This is the repeating piece of a small indoor robot's track. Datum: the track's middle plane and the line of the hinge pins, in mm.

- Hinge pitch 9.4 when taut; the joint must bend 25.5 degrees round a wheel.
- Steel pins: 1.5 diameter, 37 long, pushed in from outboard. Under the head a knurl of 1.65, 1.8 long, must hold in this part. Pins come out with a hand punch.
- Wheels 38 in diameter and 10 wide run on the middle plane, and must be kept there without rocking the piece.
- Two sprocket discs, 2 thick, at ±10 from the middle. Their 16 teeth push on hinge barrels 3.6 across. Posts between the discs reach out to 15.5 from the sprocket's axis.
- A side plate stands 23 inboard of the middle.
- Pull 83 N in a jam; 67 N from one wheel.
- Hard, dusty floors, 10 to 40 °C, no grease.
- 276,000 a year.

At 276,000 a year this is a moulding. Acetal runs dry on steel pins, and side cores form the pin bores.

One edge has five barrels, the other four. The five have 1.55 mm seats, in which the pin slides until its knurl bites in the outermost. The four have 1.7 mm bores and turn on the pin. These are set in by 0.1 mm, so the taut pitch stays 9.4 mm. At 83 N the four barrels carry 83 / (17 x 2 x 0.95) = 2.6 MPa.

Two horns, 5.5 mm from the middle at their inner faces, leave the wheel 0.5 mm a side. Between them the surface is level with the barrels, so a wheel does not drop into each gap.

Windows 2.6 mm wide at ±10 mm let the teeth reach the barrels. The tread is a cross rib 3.2 mm below the pins. It stands under the hinge, so a wheel passing over cannot tip the piece. The width of 40 mm leaves 3 mm to the side plate.

CAD program (CadQuery, mm):

```python
"""Track link."""

import cadquery as cq

PITCH = 9.4
TRACK_W = 40
KNUCKLE_R = 1.8
PIN_SEAT, PIN_BORE = 1.55, 1.7  # the 1.5 pin slides through the five knuckles until its knurl bites in the outermost, and turns in the four
HINGE_GAP = 0.25
REACH = KNUCKLE_R + HINGE_GAP  # room for the neighbour's knuckles
WEB_TOP = 1.2
PATH_Y = 6  # between the horns the link is as high as its knuckles, so that the wheels roll on a level path
FIVE_KNUCKLES = [(-18.5, -16.5), (-12.5, -7.5), (-2, 2), (7.5, 12.5), (16.5, 18.5)]  # y from and to, at x = 0
FOUR_KNUCKLES = [(a[1] + HINGE_GAP, b[0] - HINGE_GAP) for a, b in zip(FIVE_KNUCKLES, FIVE_KNUCKLES[1:])]  # at x = PITCH
BODY_Y = FOUR_KNUCKLES[-1][1]
ROW_Y = 10  # rows of sprocket windows
WINDOW_W = 2.6
WING_L, WING_T, WING_TIP = 6.6, 1.8, 1.25
CLEAT_H, CLEAT_END = 3.2, 1.2
CLEAT_ROOT, CLEAT_TIP = (7.2, 10), (8, 9.8)  # x from and to: the cleat stands under the hinge, so that a wheel can't tip the link
CLEAT_NOTCH_X = 9  # where the next link's knuckles pass
CLEAT_NICKS = [(-13.8, 25), (-4.8, 25), (4.8, -25), (13.8, -25)]  # y and slant
NICK_W, NICK_DEPTH = 1, 0.3
POCKET_DEPTH, POCKET_END = 1.2, 6.6
POCKETS = [(0, 2.2, 2.4, 3.4), (4.9, 2.9, 4.4, 3.4), (14, 2.9, 2.8, 2.2)]  # y, first x, width there, width at the cleat
HORN_Y, HORN_H = 6.5, 7  # middle of each guide horn, and its top above the pins
HORN_L, HORN_T, HORN_DRAFT, HORN_R, HORN_ROOT_R = 4.2, 2, 3, 1.3, 0.4
PIN_D = 1.5
BORE_X = PITCH - (PIN_BORE - PIN_D) / 2  # the running bore is set in by its play, so that a taut track has the sprocket's pitch

UP = (True, True, False)
UP_FROM_X = (False, True, False)

floor = cq.Workplane("XY", origin=(PITCH / 2, 0, -KNUCKLE_R))
tip_y = (TRACK_W - WING_TIP) / 2
slit_y = FIVE_KNUCKLES[-1][1] + HINGE_GAP / 2
link = (
    floor.box(PITCH - 2 * REACH, 2 * BODY_Y, WEB_TOP + KNUCKLE_R, centered=UP)
    # the wings, wider beyond the knuckles
    .union(floor.box(PITCH - 2 * REACH, TRACK_W, WING_T, centered=UP))
    .union(floor.pushPoints([(0, -tip_y), (0, tip_y)]).box(WING_L, WING_TIP, WING_T, centered=UP))
    # The outer knuckles join the body and the wings without a slit
    .union(
        cq.Workplane("XY", origin=(REACH, 0, -KNUCKLE_R))
        .box(PITCH / 2 - REACH, 2 * FIVE_KNUCKLES[-1][1], WEB_TOP + KNUCKLE_R, centered=UP_FROM_X)
    )
    .union(
        floor.pushPoints([(-WING_L / 4, -slit_y), (-WING_L / 4, slit_y)])
        .box(WING_L / 2, HINGE_GAP, WING_T, centered=UP)
    )
    # the cleat's footing
    .union(
        cq.Workplane("XY", origin=(PITCH - REACH, 0, -KNUCKLE_R))
        .box(CLEAT_ROOT[1] - PITCH + REACH, 2 * BODY_Y, KNUCKLE_R, centered=UP_FROM_X)
    )
)

cleat = (
    cq.Workplane("XY", origin=(sum(CLEAT_TIP) / 2, 0, -CLEAT_H))
    .rect(CLEAT_TIP[1] - CLEAT_TIP[0], 2 * (BODY_Y - CLEAT_END))
    .workplane(offset=CLEAT_H - KNUCKLE_R)
    .center((sum(CLEAT_ROOT) - sum(CLEAT_TIP)) / 2, 0)
    .rect(CLEAT_ROOT[1] - CLEAT_ROOT[0], 2 * BODY_Y)
    .loft(ruled=True)
)
link = link.union(cleat)
for y, slant in CLEAT_NICKS:
    link = link.cut(
        cq.Workplane("XY")
        .box(PITCH / 2, NICK_W, 2 * NICK_DEPTH)
        .rotate((0, 0, 0), (0, 0, 1), slant)
        .translate((sum(CLEAT_TIP) / 2, y, -CLEAT_H))
    )

for y0, y1 in FIVE_KNUCKLES[1:-1]:  # the cleat runs on under the next link's knuckles
    side = cq.Workplane("XZ", origin=(0, y1 + HINGE_GAP, 0))
    length = y1 - y0 + 2 * HINGE_GAP
    link = link.cut(side.moveTo(PITCH, 0).circle(REACH).extrude(length))
    link = link.cut(side.moveTo(CLEAT_NOTCH_X + REACH / 2, 0).rect(REACH, 2 * CLEAT_H).extrude(length))

shoulder = (KNUCKLE_R**2 - WEB_TOP**2) ** 0.5  # where the web's top meets a knuckle
for x, inward, knuckles in ((0, 1, FIVE_KNUCKLES), (PITCH, -1, FOUR_KNUCKLES)):
    for y0, y1 in knuckles:
        link = link.union(
            cq.Workplane("XZ", origin=(0, y1, 0))
            .moveTo(x, -KNUCKLE_R)
            .lineTo(PITCH / 2, -KNUCKLE_R)
            .lineTo(PITCH / 2, WEB_TOP)
            .lineTo(x + inward * shoulder, WEB_TOP)
            .threePointArc((x - inward * KNUCKLE_R, 0), (x, -KNUCKLE_R))
            .close()
            .extrude(y1 - y0)
        )

for y in (-ROW_Y, ROW_Y):  # windows for the sprocket teeth, bridged by the cleat
    link = link.cut(
        cq.Workplane("XZ", origin=(0, y, 0))
        .moveTo(0, KNUCKLE_R)
        .lineTo(0, REACH)
        .lineTo(PITCH, REACH)
        .lineTo(PITCH, -REACH)
        .lineTo(0, -REACH)
        .lineTo(0, -KNUCKLE_R)
        .threePointArc((KNUCKLE_R, 0), (0, KNUCKLE_R))
        .close()
        .extrude(WINDOW_W / 2, both=True)
    )

for y, x, first, last in POCKETS:
    for mid in {y, -y}:
        link = link.cut(
            cq.Workplane("XY", origin=(0, 0, -KNUCKLE_R))
            .polyline([(x, mid - first / 2), (POCKET_END, mid - last / 2), (POCKET_END, mid + last / 2), (x, mid + first / 2)])
            .close()
            .extrude(POCKET_DEPTH)
        )

# guide horns, which straddle the wheels
for y in (-HORN_Y, HORN_Y):
    link = link.union(
        cq.Workplane("XY", origin=(PITCH / 2, y, WEB_TOP))
        .rect(HORN_L, HORN_T)
        .extrude(HORN_H - WEB_TOP, taper=HORN_DRAFT)
    )
horn_roots = cq.selectors.BoxSelector(
    (PITCH / 2 - HORN_L / 2 - 0.1, -HORN_Y - HORN_T / 2 - 0.1, WEB_TOP - 0.1),
    (PITCH / 2 + HORN_L / 2 + 0.1, HORN_Y + HORN_T / 2 + 0.1, WEB_TOP + 0.1),
    boundingbox=True,
)
link = link.edges(horn_roots).fillet(HORN_ROOT_R)
link = link.faces(">Z").edges("|Y").fillet(HORN_R)

# the wheels' path
web = cq.Workplane("XY", origin=(0, 0, WEB_TOP))
path = web.moveTo(PITCH / 2, 0).rect(PITCH, 2 * PATH_Y).extrude(KNUCKLE_R - WEB_TOP)
for x, neighbours in ((0, FOUR_KNUCKLES), (PITCH, FIVE_KNUCKLES)):
    for y0, y1 in neighbours:
        path = path.cut(
            web.moveTo(x, (y0 + y1) / 2)
            .rect(2 * REACH, y1 - y0 + 2 * HINGE_GAP)
            .extrude(KNUCKLE_R - WEB_TOP)
        )
link = link.union(path)

for x, bore in ((0, PIN_SEAT), (BORE_X, PIN_BORE)):
    link = link.cut(cq.Workplane("XZ", origin=(x, 0, 0)).circle(bore / 2).extrude(TRACK_W / 2, both=True))

result = link
```
